Liquid leaves the two chambers of a diaphragm pump in turn, and this part gathers it into one pipe. Datum: the pipe's axis, midway between the chambers; x along it.

- Chamber joints: flat faces 76 mm below the axis, at x = ±143.5. Each has two tapped M10 holes, 49 mm either side of the axis, and a 34 mm opening.
- On each face lies a rubber seat, 64.6 mm across and 12 thick, with a 32 mm bore. It needs 10 to 15% of squeeze and something to centre it.
- A 46 mm ball rests on each seat, its centre 19.8 mm above the joint. It must lift 10 mm and fall back freely.
- Delivery port: 1-1/2 NPT, face at x = 197.
- 8 bar; 6 L/s; solids to 4.8 mm; oils, paints and slurries at 60 °C.
- 5,000 a year.

At 8 bar a joint is pushed apart by 0.8 × π/4 × 65² = 2.7 kN, an easy load for two M10 screws. The shape is set by the flow: A356, gravity die cast, parted through the pipe's axis, with a sand core for the waterway.

Each leg is a ball cage 57 mm across. Four ribs, 5 mm wide, guide the ball with 1 mm to spare and stop it after 10 mm. Round a centred ball 5.5 mm stays open, and 4.1 mm on the tight side when it leans between two ribs. That is less than the 4.8 mm solids, so their passage is to be tested on castings.

A counterbore 65 mm wide and 10.5 deep centres the seat and squeezes it 12.5%. The screw pads are 15.5 mm thick, and their 24 mm spot faces just clear the leg.

The pipe has a 42 mm bore and 5 mm walls. It swells to 64 mm at the port, to leave metal round the tapered thread, which is cut on a lathe. Both joint faces are milled in one set-up so that they lie level.

The model, in FreeCAD:

```python
"""Outlet manifold."""

import math

import FreeCAD as App
import Part
from FreeCAD import Vector

DRAFT = 1.5
GRAVITY_STOCK = 1.5
M10_CLEAR = 11
FLUID_THREAD = (48.05, 2.209, 44.6)
TAPER = 1 / 16
ROOT_FLAT = 0.1
UPPER_JOINT_Z = 375
OUTLET_Z = 451
LEG_X = 143.5
PORT_X = 197
PIPE_R, PORT_R, PORT_L, LEG_R, LEG_H = 26, 32, 38, 36.5, 51
FLANGE_R, FLANGE_T, PAD_T = 37.5, 8.5, 15.5
UPPER_SPOT_FACE = 24
UPPER_BOLT = 49
UPPER_LUG = 11.5
BORE_R = 21
WATERWAY_R = 20
PORT_CORE_R = 20
PORT_DEPTH = 26
PORT_TURNS = 10
PORT_MOUTH = 49
BALL_D, BALL_LIFT, CAGE_R, CAGE_RIB = 46, 10, 28.5, 5
SEAT_D, SEAT_BORE, SEAT_T, SEAT_DEPTH, SEAT_BEVEL, SEAT_ANGLE = 65, 32, 12, 10.5, 8, 45
SEAT_Z = (SEAT_DEPTH - SEAT_T) / 2
BALL_Z = SEAT_Z + SEAT_T - SEAT_BEVEL + (BALL_D / 2 / math.cos(math.radians(SEAT_ANGLE)) - SEAT_BORE / 2) / math.tan(math.radians(SEAT_ANGLE))

ORIGIN = Vector(0, 0, 0)
X, Y, Z = Vector(1, 0, 0), Vector(0, 1, 0), Vector(0, 0, 1)


def outline(corners):
    """A face through corners (u, v), or (u, v, radius) where they are rounded."""
    points = [Vector(corner[0], corner[1], 0) for corner in corners]
    bends = []
    for i, (u, v, *radius) in enumerate(corners):
        point = points[i]
        if not radius:
            bends.append((point,))
            continue
        r = radius[0]
        before = (points[i - 1] - point).normalize()
        after = (points[(i + 1) % len(points)] - point).normalize()
        half = before.getAngle(after) / 2
        reach = r / math.tan(half)
        middle = point + (before + after).normalize() * (r / math.sin(half) - r)
        bends.append((point + before * reach, middle, point + after * reach))
    edges = []
    for i, bend in enumerate(bends):
        edges.append(Part.LineSegment(bends[i - 1][-1], bend[0]).toShape())
        if len(bend) == 3:
            edges.append(Part.Arc(*bend).toShape())
    return Part.Face(Part.Wire(edges))


def upright(face):
    """A face from XY, stood up in XZ."""
    return face.rotated(ORIGIN, X, 90)


def turned(corners, axis):
    """An outline in XZ, revolved about an axis."""
    return upright(outline(corners)).revolve(ORIGIN, axis, 360)


def rounds(z, points, d, length):
    """Round bosses or holes, from a height."""
    return [Part.makeCylinder(d / 2, length, Vector(x, y, z)) for x, y in points]


def block(u0, u1, v0, v1, length):
    """A box with draft, to both sides of XZ."""
    inset = length * math.tan(math.radians(DRAFT))
    half = Part.makeWedge(u0, 0, v0, v0 + inset, u0 + inset, u1, length, v1, v1 - inset, u1 - inset)
    return half.fuse(half.mirror(ORIGIN, Y))


def diamond(bolt, lug):
    """A two-bolt flange with its bolts along the plane's y."""
    slant = math.asin((FLANGE_R - lug) / bolt)
    wide, long = FLANGE_R / math.cos(slant), FLANGE_R / math.sin(slant)
    return outline([(wide, 0, FLANGE_R), (0, long, lug), (-wide, 0, FLANGE_R), (0, -long, lug)])


def waterway(length):
    """The room over a seat, from the joint's face: four ribs guide the ball and end its lift."""
    stop, guide = BALL_Z + BALL_LIFT + BALL_D / math.sqrt(2), BALL_D / 2 + 1
    mouth, shelf = SEAT_D / 2 - GRAVITY_STOCK, SEAT_DEPTH - GRAVITY_STOCK
    room = turned([(0, -5), (mouth, -5), (mouth, shelf), (CAGE_R, shelf), (CAGE_R, 44, 20), (WATERWAY_R, 57, 10), (WATERWAY_R, length), (0, length)], Z)
    profile = outline([(CAGE_R + 2, SEAT_T), (guide, SEAT_T + 6, 3), (guide, stop - guide, 10), (13, stop - 13, 2.5), (WATERWAY_R + 2, stop - 1), (CAGE_R + 2, stop - 1)])
    fin = upright(profile).translated(Vector(0, -CAGE_RIB / 2, 0)).extrude(Vector(0, CAGE_RIB, 0))
    return room.cut([fin.rotated(ORIGIN, Z, angle) for angle in range(0, 360, 90)])


def pipe():
    mouth = PORT_X + GRAVITY_STOCK
    return turned([(-LEG_X - PIPE_R, 0), (-LEG_X - PIPE_R, PIPE_R, PIPE_R - 1), (PORT_X - PORT_L - 6, PIPE_R, 4), (PORT_X - PORT_L, PORT_R, 3), (PORT_X - 1.5, PORT_R, 2), (mouth, PORT_R - 3), (mouth + 1, 0)], X)


def pipe_bore():
    port = [(PORT_X - PORT_DEPTH + 1, BORE_R), (PORT_X - PORT_DEPTH + 3, PORT_CORE_R), (PORT_X + 5, PORT_CORE_R), (PORT_X + 5, 0)]
    return turned([(-LEG_X - BORE_R, 0), (-LEG_X - BORE_R, BORE_R, BORE_R - 1), *port], X)


def joint_flange(bolt, lug):
    """z = 0 is the joint's face, and the pads for the screws' heads are above."""
    plate = diamond(bolt, lug).translated(Vector(0, 0, -20)).extrude(Vector(0, 0, 40))
    pads = (
        outline([(lug + 1.5, 0), (lug, bolt + lug, lug - 0.5), (-lug, bolt + lug, lug - 0.5), (-lug - 1.5, 0), (-lug, -bolt - lug, lug - 0.5), (lug, -bolt - lug, lug - 0.5)])
        .extrude(Vector(0, 0, 20))
        .common(plate)
        .common(block(-50, 50, 1, PAD_T + 2.7, 70))
    )
    return plate.common(block(-50, 50, -GRAVITY_STOCK - 1.3, FLANGE_T + 0.5, 70)).fuse(pads)


def port_cuts():
    r, floor, lead = FLUID_THREAD[2] / 2, PORT_X - PORT_DEPTH, (PORT_MOUTH - FLUID_THREAD[2]) / (2 - TAPER)
    bore = [(floor, 0), (floor, r - PORT_DEPTH * TAPER / 2), (PORT_X - lead, r - lead * TAPER / 2), (PORT_X, PORT_MOUTH / 2)]
    return turned([*bore, (PORT_X, PORT_R), (PORT_X + 5, PORT_R), (PORT_X + 5, 0)], X)


def port_groove():
    """The tapered thread of a liquid port."""
    d, pitch, core = FLUID_THREAD
    # r and x are at the thread's narrow inner end
    r, x, deep = (d - PORT_TURNS * pitch * TAPER) / 2, PORT_X - PORT_TURNS * pitch, (d - core) / 2 + 0.04
    flank = ROOT_FLAT / 2 + deep * math.tan(math.radians(30))
    turns = PORT_TURNS + 1
    slope = math.atan(TAPER / 2)
    spiral = Part.makeHelix(pitch, turns * pitch / math.cos(slope), r, math.degrees(slope)).Edges[0]
    # one edge per turn
    helix = spiral.split([spiral.getParameterByLength(spiral.Length * k / turns) for k in range(1, turns)])
    profile = Part.makePolygon([
        Vector(r, 0, -ROOT_FLAT / 2),
        Vector(r, 0, ROOT_FLAT / 2),
        Vector(r - deep, 0, flank),
        Vector(r - deep, 0, -flank),
        Vector(r, 0, -ROOT_FLAT / 2),
    ])
    groove = helix.makePipeShell([profile], True, True)
    # lay it along X, with the outer end of the thread at the bottom of the port
    groove = groove.rotated(ORIGIN, Y, 90)
    groove = groove.rotated(ORIGIN, X, -360 * turns * (1 / math.cos(slope) - 1))
    return groove.translated(Vector(x, 0, 0))


OUTLET_JOINT = UPPER_JOINT_Z - OUTLET_Z
LEGS = [(-LEG_X, 0), (LEG_X, 0)]


def joint_bolts(bolt):
    return [(x, side * bolt) for x, _ in LEGS for side in (-1, 1)]


def outlet_body():
    leg = turned([(0, 1), (FLANGE_R, 1), (FLANGE_R, PAD_T - 0.5), (LEG_R, PAD_T + 0.5), (LEG_R, LEG_H + 1, 4), (PIPE_R - 1.5, LEG_H + 13, 4), (PIPE_R - 1.5, OUTLET_Z - UPPER_JOINT_Z), (0, OUTLET_Z - UPPER_JOINT_Z)], Z)
    leg = leg.fuse(joint_flange(UPPER_BOLT, UPPER_LUG)).removeSplitter()
    body = pipe()
    for x, y in LEGS:
        body = body.fuse(leg.translated(Vector(x, y, OUTLET_JOINT)))
    return body


def outlet_room():
    room = pipe_bore()
    leg_room = waterway(OUTLET_Z - UPPER_JOINT_Z)
    for x, y in LEGS:
        room = room.fuse(leg_room.translated(Vector(x, y, OUTLET_JOINT)))
    return room


def machine_manifold(body, joint, bolt, spot_face):
    return (
        body.cut(rounds(joint - 4, LEGS, 130, 4))
        .cut(rounds(joint, joint_bolts(bolt), M10_CLEAR, PAD_T))
        .cut(rounds(joint + PAD_T, joint_bolts(bolt), spot_face, 4))
        .cut(port_cuts())
        .cut(port_groove())
    )


manifold = outlet_body().cut(outlet_room())
manifold = machine_manifold(manifold, OUTLET_JOINT, UPPER_BOLT, UPPER_SPOT_FACE)
manifold = manifold.cut(rounds(OUTLET_JOINT, LEGS, SEAT_D, SEAT_DEPTH))

result = manifold
Part.show(result)
```
